- Datum: floor z = 0, origin at the aircraft's middle, nose to −y; mm.
- This part closes a toy drone from below and holds its battery, slid in from the tail and freed by finger.
- Battery: 20 wide, 7.5 thick, 32 ±0.4 long, 8.3 g; it may swell by a tenth in thickness. A foam pad ahead of it fills 1.5.
- Upper body: level seam at z 12.5, reaching 17.7 out on the x and y axes, with four diagonal arms narrowing to 7 wide. Ribs in the arms end at z 11.2, as do bosses for 1.4 screws at (±17.2, −13.9) and (±13.9, 17.2). Struts 5.2 wide begin 35.3 out on the arms.
- Board above the battery: underside at z 14.8, screw heads at (±8.8, 0), down to z 13.6.
- Nose lamp: 3 diameter, axis z 12.5, back face at y −13.2.
- It may touch the ground under a 70 N push or in a 1.5 m fall.
- Pips under each arm show which propeller it takes: one for anticlockwise seen from above, two for clockwise. The front left and rear right arms take the anticlockwise ones.
- 100,000 a year.

The battery must go in and out without tools, so I make the catch from the floor itself. Two slits free a tongue 8 mm wide and 1.1 mm thick. Its square barb stands 1.6 mm high behind the cell, 16.5 mm from the root. Pressing it clear strains the ABS by about 1 % and takes about 2 N. A long ramp lets the cell in and serves as the finger pad.

Two keepers hold the cell down. Their undersides are 8.3 mm above the bay floor, which leaves 0.8 mm for swelling, and they pass just below the board's screw heads. Windows in the floor let the mould reach under them, so a straight pull is enough.

A 1 mm bulkhead stops the pad on one side and the lamp on the other. The belly's underside is at z 3, so it touches only when the arms bend. Tongues at the arm ends straddle the struts with 0.15 mm play each side and locate the part before the screws go in.

The model, in CadQuery:

```python
"""Lower shell."""

import math
import cadquery as cq

ROTORS = [("front right", 225, -1, 119), ("front left", 315, 1, 60), ("rear left", 45, -1, 129), ("rear right", 135, 1, 45)]
HEADINGS = [rotor[1] for rotor in ROTORS]
SEAM = 12.5
WALL = 1.1
DRAFT = 1.0
PLAN = [(12.5, 12.5), (21, 7.1), (28.5, 4.7), (36.5, 3.5), (41, 4.4), (44.5, 6.1), (48, 6.6), (52, 5.2), (55, 2.9), (56.4, 1.6), (57, 0.5)]  # the seam: along, half width
PROFILE = [  # distance from the middle, crown, keel, fullness (2 is an ellipse)
    (0, 22.5, 6, 2), (12, 21.6, 6.2, 2), (20, 19.6, 6.9, 2), (28, 17.4, 8.2, 2), (36, 16.2, 9, 2.4),
    (44, 16, 9, 4.2), (48, 15.8, 9, 4.8), (52, 15.5, 9, 4.6), (55, 15, 9, 3.5), (56.4, 14.3, 9, 2.7), (57, 13.3, 9, 2.2)]
STATIONS = [0, 0.5, 1.2, 2.5, 4.5, 7, 10, 13, 16, 19, 22, 25, 28, 31, 33, 34.3, 35, 36, 37, 39, 41, 42.5, 44, 45.5, 47, 48.5, 50, 51.5, 53, 54.2, 55.2, 56, 56.5, 56.8, 57]
FAN_END = 34  # the sections fan out from the waist, and stand square to the arm from here on
NECK = 37  # the hollows and the lower skin are lofted this far, and cut back
TIP = PLAN[-1][0]
WAIST = math.hypot(*PLAN[0])
STRUT_ROOT = 35.3
STRUT_W = 5.2  # a little narrow, so that the lower shell's tongues pass it from below
TONGUE_Z, TONGUE_L, TONGUE_PLAY = 10.8, 0.8, 0.15  # each arm of the lower shell ends in two tongues that straddle the strut
SCREW_CLEAR_D = 1.7
SCREW_WELL_D = 3.2
ARM_SCREW_ALONG, ARM_SCREW_ACROSS = 22, 2.3  # one screw in each arm, on its rear side, so the belly fits one way only
ARM_SCREWS = [(heading, ARM_SCREW_ALONG, math.copysign(ARM_SCREW_ACROSS, math.cos(math.radians(heading)))) for heading in HEADINGS]
FIN_DEPTH = 1.3
FIN_Z = SEAM - FIN_DEPTH
ARM_SCREW_Z = FIN_Z - WALL
RIB, RIB_REACH = 1.0, 5  # ribs are drawn long, and end in the wall
BELLY_W, BELLY_FRONT, BELLY_BOTTOM, BELLY_CORNER, BELLY_EDGE = 23.4, -17.4, 3, 1.8, 1.0
BELLY_TAIL, TAIL_LEAN, BAY_EDGE = 19.5, 5, 0.4
BAY_FLOOR = BELLY_BOTTOM + WALL
BAY_WALL_TOP = 11.2
APRON_W, APRON_END, APRON_CORNER = 18.6, 23, 1.2  # the floor runs on behind the walls and starts the cell level
VENT_L, VENT_W, VENT_ROWS = 8, 1.8, [-9.6, -2.4, 1.2]
LATCH_W, LATCH_ROOT, LATCH_SLIT, LATCH_BARB, LATCH_CREST, LATCH_RAMP = 8, 5, 1.2, 1.6, 0.6, 20
GUIDE_RIBS, GUIDE_W, GUIDE_L, GUIDE_TOP, GUIDE_PLAY = [-7, 13], 2, 1.6, 9.6, 0.25
KEEPER_L, KEEPER_TIP, KEEPER_ROOT, KEEPER_Z, KEEPER_T, KEEPER_LEAN = 5, 7.3, 10.3, 12.4, 1, 3  # a tenth of the cell's thickness is free for swelling
KEEPER_RAMP_L, KEEPER_RAMP_RISE, KEEPER_LAND = 6, 1.5, 0.6
BULKHEAD_TOP, BULKHEAD_PLAY = 12, 0.2  # the wall between the lamp and the cell
PIPS = {1: 1, -1: 2}
PIP_D = 1
PIP_H = 0.3
PIP_PITCH = 1.8
ARM_PIP_AT = 31
LED_D = 3
LED_L = 5.2
LED_PROUD = 0.7
LED_PLAY = 0.3
LED_Y = -WAIST - LED_PROUD + LED_L
BULKHEAD_Y = LED_Y + BULKHEAD_PLAY + RIB
PAD_T = 2
PAD_SQUEEZE = 0.5
CELL_L = 32
CELL_W = 20
CELL_T = 7.5
CELL_FRONT = BULKHEAD_Y + PAD_T - PAD_SQUEEZE
CELL_REAR = CELL_FRONT + CELL_L
LATCH_END = CELL_REAR + LATCH_CREST + LATCH_BARB / math.tan(math.radians(LATCH_RAMP)) + 0.4
SLOPE = math.tan(math.radians(DRAFT))


def on_arm(heading, along, across=0.0, z=0.0):
    c, s = math.cos(math.radians(heading)), math.sin(math.radians(heading))
    return cq.Vector(along * c - across * s, along * s + across * c, z)


def on_each_arm(shape):
    return [shape.rotate(cq.Vector(0, 0, 0), cq.Vector(0, 0, 1), heading) for heading in HEADINGS]


def cones(points, bottom_radius, top_radius, height):
    """Upright cones that stand on the points."""
    return cq.Compound.makeCompound([cq.Solid.makeCone(bottom_radius, top_radius, height, point) for point in points])


def plinth(width, length, height, draft, corner=0.0):
    """A block that hangs below z = 0 and widens downward from its top face, which has the size given."""
    flare = height * math.tan(math.radians(draft))
    plan = cq.Sketch().rect(width + 2 * flare, length + 2 * flare)
    if corner:
        plan = plan.vertices().fillet(corner + flare)
    return cq.Workplane("XY", origin=(0, 0, -height)).placeSketch(plan).extrude(height, taper=draft)


def fair(table, x):
    """The value at x of a smooth curve through the table's rows that starts level and never overshoots them."""
    x = min(max(x, table[0][0]), table[-1][0])
    rates = [(b[1] - a[1]) / (b[0] - a[0]) for a, b in zip(table, table[1:])]
    slopes = [0, *(2 * p * q / (p + q) if p * q > 0 else 0 for p, q in zip(rates, rates[1:])), 1.5 * rates[-1]]
    k = min(sum(row[0] <= x for row in table), len(table) - 1) - 1
    (x0, a), (x1, b) = table[k][:2], table[k + 1][:2]
    t = (x - x0) / (x1 - x0)
    return (1 + 2 * t) * (1 - t) ** 2 * a + t * t * (3 - 2 * t) * b + (x1 - x0) * t * (1 - t) * ((1 - t) * slopes[k] - t * slopes[k + 1])


def skin_section(station, inset):
    """Half a section of an arm, from its ridge to the seam. Between two arms the seam is a hyperbola, so they meet without a crease."""
    heights = [(row[0], SEAM - row[2] - inset) for row in PROFILE]
    fullness = [(row[0], row[3]) for row in PROFILE]
    spread = [(u, 2 * u * v - inset * (2 * math.hypot(u, v) - inset)) for u, v in PLAN]
    along = station + math.sqrt(spread[0][1] / 2) * max(1 - station / FAN_END, 0) ** 1.7
    across = fair(spread, along) / (2 * along)
    fine = []
    for k in range(201):
        out = math.sin(k * math.pi / 400)
        u, v = station + (along - station) * out, across * out
        n = fair(fullness, math.hypot(u, v))
        rise = max(1 - (2 * u * v / fair(spread, u)) ** n, 0) ** (1 / n) if k < 200 else 0
        out *= 1 - SLOPE * rise
        fine.append(cq.Vector(station + (along - station) * out, across * out, SEAM - fair(heights, math.hypot(u, v)) * rise))
    run = [0.0]
    for a, b in zip(fine, fine[1:]):
        run.append(run[-1] + (b - a).Length)
    points = [fine[0]]
    for k in range(1, 10):
        s = run[-1] * k / 10
        i = sum(r <= s for r in run) - 1
        points.append(fine[i] + (fine[i + 1] - fine[i]) * ((s - run[i]) / (run[i + 1] - run[i])))
    points.append(fine[-1])
    ways = [(b - a).normalized() * (run[-1] / 10) for a, b in (fine[:2], fine[-2:])]
    return cq.Edge.makeSpline(points, tangents=ways, parameters=[float(k) for k in range(11)], scale=False)


def skin(inset=0.0):
    """The body with its four arms below the seam: one lofted flank, mirrored and patterned. With an inset, the room inside."""
    sections = [skin_section(station, inset) for station in STATIONS if station <= NECK]
    loft = cq.Solid.makeLoft([cq.Wire.assembleEdges([section]) for section in sections])
    flank = next(face for face in loft.Faces() if face.geomType() != "PLANE")
    flanks = [flank, flank.mirror("XZ")]
    corner = sections[-1].endPoint()
    arch = [edge for face in flanks for edge in face.Edges() if abs(edge.Center().x - NECK) < 0.01]
    sill = cq.Edge.makeLine(corner, cq.Vector(corner.x, -corner.y, SEAM))
    end_face = cq.Face.makeFromWires(cq.Wire.assembleEdges([*arch, sill]))
    faces = [copy for face in (*flanks, end_face) for copy in on_each_arm(face)]
    seam = [edge for face in faces for edge in face.Edges() if abs(edge.Center().z - SEAM) < 0.001]
    lid = cq.Face.makeFromWires(cq.Wire.assembleEdges(seam))
    return cq.Workplane(obj=cq.Solid.makeSolid(cq.Shell.makeShell([*faces, lid])).fix())


def lamp_window():
    return cq.Workplane("XZ", origin=(0, 3 - WAIST, SEAM)).circle((LED_D + LED_PLAY) / 2).extrude(6)


def belly(inset, tail):
    """The box under the body, open to the seam, with a tail that leans for the mould's shut-off; with an inset, the bay inside it."""
    front = BELLY_FRONT + inset
    length = tail + 2 - front
    plan = cq.Sketch().rect(BELLY_W - 2 * inset, length).vertices("<Y").fillet(BELLY_CORNER - inset)
    box = (
        cq.Workplane("XY", origin=(0, front + length / 2, SEAM))
        .placeSketch(plan)
        .extrude(BELLY_BOTTOM + inset - SEAM, taper=DRAFT)
        .faces("<Z")
        .edges("not >Y")
        .fillet(BAY_EDGE if inset else BELLY_EDGE)
    )
    behind = (
        cq.Workplane("XY")
        .box(2 * BELLY_W, 10, 4 * SEAM, centered=(True, False, True))
        .rotate((0, 0, 0), (1, 0, 0), -TAIL_LEAN)
        .translate((0, tail, BELLY_BOTTOM))
    )
    return box.cut(behind)


def lower_outside():
    """The lower shell's outside: the skin, which ends in a step on each arm, the belly with its apron, the pips, and the wells for the screw heads."""
    end, keel = STRUT_ROOT - TONGUE_PLAY, [(row[0], row[2]) for row in PROFILE]
    pips = [(heading, ARM_PIP_AT + k * PIP_PITCH) for _, heading, hand, _ in ROTORS for k in range(PIPS[hand])]
    ends = (
        cq.Workplane("XZ", origin=(0, 6, 0))
        .polyline([(end, 0), (TIP, 0), (TIP, SEAM + 1), (end + TONGUE_L, SEAM + 1), (end + TONGUE_L, TONGUE_Z), (end, TONGUE_Z)])
        .close()
        .extrude(12)
    )
    body = skin().union(belly(0, BELLY_TAIL))
    for step in on_each_arm(ends.val()):
        body = body.cut(cq.Workplane(obj=step))
    for width, rear in ((APRON_W, APRON_END), (LATCH_W - 0.2, LATCH_END)):
        length = rear - BELLY_TAIL + 2 * APRON_CORNER
        plan = cq.Sketch().rect(width, length).vertices().fillet(APRON_CORNER)
        body = body.union(cq.Workplane("XY", origin=(0, rear - length / 2, BAY_FLOOR)).placeSketch(plan).extrude(-WALL, taper=DRAFT))
    feet = [on_arm(heading, along, 0, fair(keel, along) - PIP_H) for heading, along in pips]
    wells = [on_arm(*screw, ARM_SCREW_Z - 6) for screw in ARM_SCREWS]
    return (
        body
        .union(cones(feet, PIP_D / 2 - 0.1, PIP_D / 2, 2 * PIP_H))
        .cut(cones(wells, SCREW_WELL_D / 2 + 6 * SLOPE, SCREW_WELL_D / 2, 6))
    )


def keeper_blocks(bottom=BAY_FLOOR - 0.2):
    """On each wall of the bay, the block from which a window in the floor leaves a keeper: a lip between the cell and the head of a board screw,
    whose rear end rises as a ramp."""
    back, top = KEEPER_Z + KEEPER_T, KEEPER_Z + KEEPER_RAMP_RISE + KEEPER_LAND
    knee = KEEPER_L / 2 + KEEPER_RAMP_L * (top - back) / KEEPER_RAMP_RISE
    width = KEEPER_ROOT + WALL - 0.2 - KEEPER_TIP
    side = (
        cq.Workplane("YZ")
        .polyline([(-WAIST, 0), (WAIST, 0), (WAIST, top), (knee, top), (KEEPER_L / 2, back), (-WAIST, back)])
        .close()
        .extrude(KEEPER_ROOT + WALL)
    )
    return (
        plinth(width, KEEPER_L + KEEPER_RAMP_L, top - bottom, KEEPER_LEAN)
        .translate((KEEPER_TIP + width / 2, KEEPER_RAMP_L / 2, top))
        .intersect(side)
        .mirror("YZ", union=True)
    )


def keeper_windows():
    top = KEEPER_Z + 2 * KEEPER_RAMP_RISE
    side = (
        cq.Workplane("YZ", origin=(-BELLY_W, 0, 0))
        .polyline([(-WAIST, 0), (WAIST, 0), (KEEPER_L / 2 + 2 * KEEPER_RAMP_L, top), (KEEPER_L / 2, KEEPER_Z), (-WAIST, KEEPER_Z)])
        .close()
        .extrude(2 * BELLY_W)
    )
    return (
        plinth(2 * KEEPER_ROOT, 2 * WAIST, top, 0.6 * DRAFT)
        .translate((0, 0, top))
        .intersect(side)
        .intersect(keeper_blocks(BELLY_BOTTOM))
    )


def latch_barb():
    """A square catch behind the cell. Its long ramp lets the cell in, and is the pad that a finger presses down to let it out."""
    crest, toe = BAY_FLOOR + LATCH_BARB, CELL_REAR + LATCH_CREST + LATCH_BARB / math.tan(math.radians(LATCH_RAMP))
    width = LATCH_W - 1.2
    return (
        cq.Workplane("YZ", origin=(-width / 2, 0, 0))
        .polyline([(CELL_REAR, BAY_FLOOR), (toe, BAY_FLOOR), (CELL_REAR + LATCH_CREST, crest), (CELL_REAR, crest)])
        .close()
        .extrude(width)
        .faces(">Z")
        .edges("|X")
        .fillet(0.2)
    )


def lower_room():
    """The hollow of the lower shell: the troughs of the arms and the bay, open at the tail, less the bay's walls, ribs, keepers, bulkhead and the screws' seats."""
    deep = SEAM - BELLY_BOTTOM - WALL / 2
    gap = cq.Workplane("XY", origin=(STRUT_ROOT - TONGUE_PLAY, 0, TONGUE_Z)).box(  # between the tongues
        2 * TONGUE_L, STRUT_W + 2 * TONGUE_PLAY, SEAM - TONGUE_Z, centered=(False, True, False))
    hollow = skin(WALL)
    for opening in on_each_arm(gap.val()):
        hollow = hollow.union(cq.Workplane(obj=opening))

    # the bay's side walls, low enough for the motors' leads to cross from the arms to the board
    front, rear = BULKHEAD_Y - RIB, BELLY_TAIL + 2
    walls = plinth(BELLY_W - 0.2, rear - front, deep, DRAFT).translate((0, (front + rear) / 2, BAY_WALL_TOP))
    seats = [on_arm(*screw, FIN_Z - deep) for screw in ARM_SCREWS]
    hollow = (
        hollow
        .cut(walls)
        .cut(cones(seats, SCREW_WELL_D / 2 + WALL + deep * SLOPE, SCREW_WELL_D / 2 + WALL, deep))
        .union(belly(WALL, BELLY_TAIL + 8))
        .cut(keeper_blocks())
    )

    guide = plinth(GUIDE_W, GUIDE_L, CELL_T, 0.6 * DRAFT, RIB / 2)
    brace = plinth(RIB, RIB_REACH, CELL_T, 0.6 * DRAFT)
    for side in (-1, 1):
        for y in GUIDE_RIBS:
            hollow = hollow.cut(guide.translate((side * (CELL_W + 2 * GUIDE_PLAY + GUIDE_W) / 2, y, GUIDE_TOP)))
        # two ribs back the bulkhead
        hollow = hollow.cut(brace.translate((side * CELL_W / 4, BULKHEAD_Y - RIB / 2 - RIB_REACH / 2, GUIDE_TOP)))

    # the bulkhead stops the cell on one side and the lamp on the other
    bulkhead = plinth(BELLY_W - WALL, RIB, deep, 0.6 * DRAFT).translate((0, BULKHEAD_Y - RIB / 2, BULKHEAD_TOP))
    return hollow.cut(bulkhead)


def lower_piercings():
    """Vents in the floor, the two slits that free the latch, and the screws' holes."""
    vents = (
        cq.Workplane("XY", origin=(0, 0, BAY_FLOOR))
        .pushPoints([(0, y) for y in VENT_ROWS])
        .slot2D(VENT_L, VENT_W)
        .extrude(-WALL, taper=3 * DRAFT)
    )
    slit_x, slit_y = (LATCH_W + LATCH_SLIT) / 2, (LATCH_ROOT + APRON_END + LATCH_SLIT) / 2
    slits = (
        cq.Workplane("XY", origin=(0, 0, BAY_FLOOR))
        .pushPoints([(-slit_x, slit_y), (slit_x, slit_y)])
        .slot2D(APRON_END + LATCH_SLIT - LATCH_ROOT, LATCH_SLIT, 90)
        .extrude(-WALL, taper=3 * DRAFT)
    )
    screws = (
        cq.Workplane("XY", origin=(0, 0, ARM_SCREW_Z))
        .pushPoints([on_arm(*screw).toTuple()[:2] for screw in ARM_SCREWS])
        .circle(SCREW_CLEAR_D / 2)
        .extrude(WALL)
    )
    return [vents, slits, screws]


shell = lower_outside().cut(lower_room()).union(keeper_blocks()).union(latch_barb())
for opening in [*lower_piercings(), keeper_windows(), lamp_window()]:
    shell = shell.cut(opening)

result = shell
```
